This piece closes the upper end of a turning filter screen and leads the clean liquid out. Quantity 1,500 a year.

Datum: the screen's top face, z up. The screen is a 316 tube, 60 across, whose end ring has a 50 bore, 8 deep. A 13.9 shaft passes through the middle and centres the piece. Above, a fixed housing has its underside at z = 9. A 50 bore runs from there to z = 20, where it steps in to 44. An O-ring 45 × 2.5 must seal in that bore at z = 14.5 while the piece turns; it can also drop by 0.3.

Pass 10 m³/h of thick oil upwards with little loss. Outside pressure may exceed inside by 16 bar when the screen is blocked.

The piece is welded to a 316 screen, so it is 316 too, turned from bar with its windows milled.

A 49.95 spigot, 8 long, locates it in the end ring. The 14 bore is reamed after welding, so that the neck runs true to the shaft.

Three windows between diameters 19 and 47, parted by 3 mm spokes, open 1,270 mm². The neck's 43 bore leaves 1,300 mm² round the shaft, so neither chokes the other.

The neck is 49.7 outside, 0.15 clear of the housing, and ends 1 mm short of the step. Its groove is 45.8 across. That leaves 2.1 for the 2.5 cord, a 16% squeeze, which seals but still turns by hand. The wall under the groove is 1.4.

The part in OpenSCAD (millimetres):

```openscad
// Top end. The shoulder that meets the screen lies on z = 0.

$fn = 96;
eps = 0.01;

BREAK = 0.5;  // edge break on turned pieces
FLANGE_Z = -29;
FLANGE_T = 12;
FLANGE_GAP = 1;
FACE_Z = FLANGE_Z - FLANGE_T - FLANGE_GAP;
REGISTER_T = 4;
DECK_Z = FACE_Z - REGISTER_T;
BORE = 14;
SCREEN_D = 60;
SCREEN_Z = -55;
RING_BORE = 50;
RING_LENGTH = 8;
END_T = 6;
END_LEAD = 3;
SPIGOT_D = RING_BORE - 0.05;
SPIDER_TOP = -2;
WINDOWS = 3;
WINDOW_D = 47;
WINDOW_HUB_D = 19;
WINDOW_WEB = 3;
WINDOW_R = 4.5;
WINDOW_DEPTH = 11.5;
SEAL_D = 50;
SEAL_DEPTH = 11;
NECK_D = 49.7;
NECK_BORE = 43;
NECK_GROOVE_D = 45.8;
NECK_GROOVE_W = 3.2;
NECK_TOP = DECK_Z + SEAL_DEPTH - 1 - SCREEN_Z;
NECK_GROOVE_Z = DECK_Z + SEAL_DEPTH / 2 - SCREEN_Z;

// A closed profile through [diameter, z] points, to be revolved about Z.
module half_section(points) {
    polygon([for (p = points) [p[0] / 2, p[1]]]);
}

module end() {
    rotate_extrude()
        half_section([
            [BORE, -RING_LENGTH],
            [SPIGOT_D - BREAK, -RING_LENGTH],
            [SPIGOT_D, BREAK - RING_LENGTH],
            [SPIGOT_D, 0],
            [SCREEN_D, 0],
            [SCREEN_D, END_T - END_LEAD],
            [SCREEN_D - 2, END_T],
            [NECK_D, END_T],
            [NECK_D, NECK_TOP - 1],
            [NECK_D - 2 * BREAK, NECK_TOP],
            [NECK_BORE, NECK_TOP],
            [NECK_BORE, SPIDER_TOP],
            [BORE, SPIDER_TOP],
        ]);
}

module groove() {
    translate([0, 0, NECK_GROOVE_Z - NECK_GROOVE_W / 2])
        linear_extrude(NECK_GROOVE_W)
            difference() {
                circle(d = SEAL_D);
                circle(d = NECK_GROOVE_D);
            }
}

module webs() {
    for (i = [0 : WINDOWS - 1])
        rotate(i * 360 / WINDOWS)
            translate([0, -WINDOW_WEB / 2])
                square([WINDOW_D, WINDOW_WEB]);
}

module windows() {
    translate([0, 0, -RING_LENGTH - eps])
        linear_extrude(WINDOW_DEPTH + eps)
            offset(r = WINDOW_R) offset(delta = -WINDOW_R)
                difference() {
                    circle(d = WINDOW_D);
                    circle(d = WINDOW_HUB_D);
                    webs();
                }
}

difference() {
    end();
    groove();
    windows();
}
```
